On a rover's wheel axle, a chain wheel hub must stay midway between two bearings. Two identical spacers, one on each side of the hub, hold it there.

Interfaces along the axle:
- shaft 19.99 mm
- facing sides of the two bearings 62.5 mm apart
- hub 28 mm long, end faces flat from 21.6 to 31 mm diameter, cut by a 6 mm keyway
- one 0.5 mm shim in the row, 28 mm outside, drawn between the inner bearing and its spacer
- bearing inner rings 27 mm outside; the seals beyond must not be touched

The whole row is clamped by an end screw with up to 10 kN, and it turns with the axle. The spacers must slide on by hand. Yearly need: 96.

The length follows from the row: (62.5 − 28 − 0.5) / 2 = 17 mm. The shim takes up what the walls vary, so the spacers need no fitting.

The outside is 26 mm, 1 mm less than the bearing's inner ring, so the spacer itself stays off the seal. The shim wouldn't where the brief has it: against the inner bearing it would reach 0.5 mm past the ring, over the seal. So it goes between the inner spacer and the hub instead, whose face is flat out to 31 mm, and is slid on before that spacer; the row's length and the hub's place stay the same. The bore is 20.25 mm, free on the shaft. Edges are chamfered by 0.3 mm.

The smallest contact is on the hub's face, from 21.6 to 25.4 mm diameter less the keyway, about 129 mm². At 10 kN that is 78 MPa, well below the yield of 6061-T6, so steel isn't needed. The part is turned, bored and cut off from bar, with both ends faced parallel so that the clamped row doesn't bend the shaft.

CAD program (CadQuery, mm):

```python
"""Axle spacer."""

import cadquery as cq

SHEET = 3
COVER_HALF = 231
COVER_PLAY = 0.5
TUB_HALF = COVER_HALF - SHEET - COVER_PLAY
INNER_X = 177
BEARING_W = 12
HOUSING_L = 18
CARRIER_L = 28
SPACER_D, SPACER_BORE, SPACER_EDGE = 26, 20.25, 0.3
SHIM = (20, 28, 0.5)  # DIN 988, chosen from 0.1 to 1 to suit the welded walls; it lies between the hub and the inner spacer, clear of the bearing's seal
SPACER_L = (TUB_HALF - INNER_X + 2 * (HOUSING_L - BEARING_W) - CARRIER_L - SHIM[2]) / 2

spacer = (
    cq.Workplane("XY")
    .circle(SPACER_D / 2)
    .circle(SPACER_BORE / 2)
    .extrude(SPACER_L)
    .edges("%CIRCLE")
    .chamfer(SPACER_EDGE)
)

result = spacer
```
